Spare room under the upper deck of an underwater vehicle is to give lift, down to 80 m. There are four such places per vehicle, two of each hand, so 160 pieces a year. Measure from the hull's upright axis, x outboard and y fore or aft. The deck's flat underside begins at x 71.5, beside a flange that hangs down. A vertical thruster's duct fills the room to y 47. Outboard, a panel's flange begins at a radius of 194. A level thruster closes the end: its flat spider faces inward through the point (122, 123), square to a line turned 20 degrees outward from y. Its motor, 46 across, runs back from there with its axis 63 below the deck, and water must flow freely past it to the propeller.

Lift at 80 m calls for a foam that doesn't crush, so I take rigid closed-cell PVC of 130 kg/m³ and rout it from sheet. It is glued to the deck, which needs no holes or inserts.

The outline follows the neighbours: 1 mm from the deck's bend, 2 from the duct and 1 from the panel's flange. Toward the spider it stops 12 short, on a line parallel to it, so that water can turn into the thruster.

Thickness is a compromise between lift and flow. The motor's top lies 40 below the deck; a 25 mm slab leaves 15 of open water over it. The volume is about 0.16 litres, which lifts 0.16 × 0.87 × 9.81 = 1.4 N.

Both faces are flat and plain. Turned over, the slab fits the opposite hand, so one shape serves all four places.

CAD program (build123d, mm):

```python
"""Bay float."""

import math
from build123d import *

UP = (0, 0, 1)


def polar(radius, degrees):
    return radius * math.cos(math.radians(degrees)), radius * math.sin(math.radians(degrees))


def facing(at, way, x_dir=None):
    """A place whose z points along way."""
    return Location(Plane(origin=at, x_dir=x_dir, z_dir=way))


HULL_R = 214
FLOAT_X = 72.5
BAY_FLOAT_T, BAY_FLOAT_R, BAY_FLOAT_Y, BAY_FLOAT_GAP = 25, 193, 49, 12  # the bay's ceiling; it ends so far behind a thruster's spider
MOUTH_X, MOUTH_Y, TOE = 140.5, 174, 20
DUCT_L = 48
SPIDER_T = 6


def thruster_place(sx, sy):
    """The pod's face in the hull; x points outward."""
    along, across = polar(1, TOE)
    way = Vector(sx * across, sy * along, 0)
    return facing(Vector(sx * MOUTH_X, sy * MOUTH_Y, 0) - way * (DUCT_L + SPIDER_T), way, (sx * along, -sy * across, 0))


def bay_float_outline():
    spider = thruster_place(1, 1) * Pos(0, 0, -BAY_FLOAT_GAP)
    with BuildSketch() as plan:
        Circle(BAY_FLOAT_R)
        with Locations((FLOAT_X, BAY_FLOAT_Y)):
            Rectangle(HULL_R, HULL_R, align=Align.MIN, mode=Mode.INTERSECT)
        with Locations(spider.position):
            with Locations(Rot(0, 0, -TOE)):
                Rectangle(2 * HULL_R, HULL_R, align=(Align.CENTER, Align.MIN), mode=Mode.SUBTRACT)
    return plan.sketch


with BuildPart() as slab:
    extrude(bay_float_outline(), BAY_FLOAT_T, dir=UP)

result = slab.part
```
